- Lets an operator move a ball screw stage by hand when the motor is off; one turn moves the table 2 mm.
- It sits on the motor's rear shaft: 5 across, standing 9 out of the motor's rear face.
- The shaft has a flat, 2 from its axis, that starts 1 from the motor.
- The axis is 16 above the plate that the stage is bolted to, and fingers need room below.
- Overall length matters: stay within 15 of the motor's rear face.
- It turns with the motor at up to 600 rpm.
- It must come off with a common key, so that the motor can be changed.
- Make 600 a year, for a dry laboratory.

Fine movement by finger needs only a small rim. At 18 across it leaves 7 mm between rim and mounting plate. The rim is 4 thick, knurled, with 0.4 chamfers.

Behind it is a hub, 12 across and 5 long. Its wall around the 5 mm bore is 3.5, enough for seven turns of a radial M3 thread. The set screw there bears on the shaft's flat, so it carries the torque without scoring the round part and loosens with a common key.

With the hub 1 mm off the motor, the knob ends 10 from the motor's face, 1 beyond the shaft.

It is turned from 6061-T6, which keeps the spinning mass low, and anodised black. The bore is reamed from the hub's end so that the rim runs true.

The part in FreeCAD (millimetres):

```python
"""Knob."""

import FreeCAD as App
import Part
from FreeCAD import Vector

SHAFT_D = 5
KNOB_D, KNOB_T, KNOB_HUB_D, KNOB_HUB_L, KNOB_CHAMFER = 18, 4, 12, 5, 0.4

# the rim is knurled, but drawn plain
knob = Part.makeCylinder(KNOB_D / 2, KNOB_T, Vector(0, 0, KNOB_HUB_L))
rim_edges = [e for e in knob.Edges if isinstance(e.Curve, Part.Circle)]
knob = knob.makeChamfer(KNOB_CHAMFER, rim_edges)

hub = Part.makeCylinder(KNOB_HUB_D / 2, KNOB_HUB_L)
shaft_hole = Part.makeCylinder(SHAFT_D / 2, KNOB_HUB_L + KNOB_T + 2, Vector(0, 0, -1))
knob = knob.fuse(hub).removeSplitter().cut(shaft_hole)

screw_hole = Part.makeCylinder(
    3 / 2,
    KNOB_HUB_D / 2,
    Vector(0, KNOB_HUB_D / 2, KNOB_HUB_L / 2),
    Vector(0, -1, 0),
)

result = knob.cut(screw_hole)
Part.show(result)
```
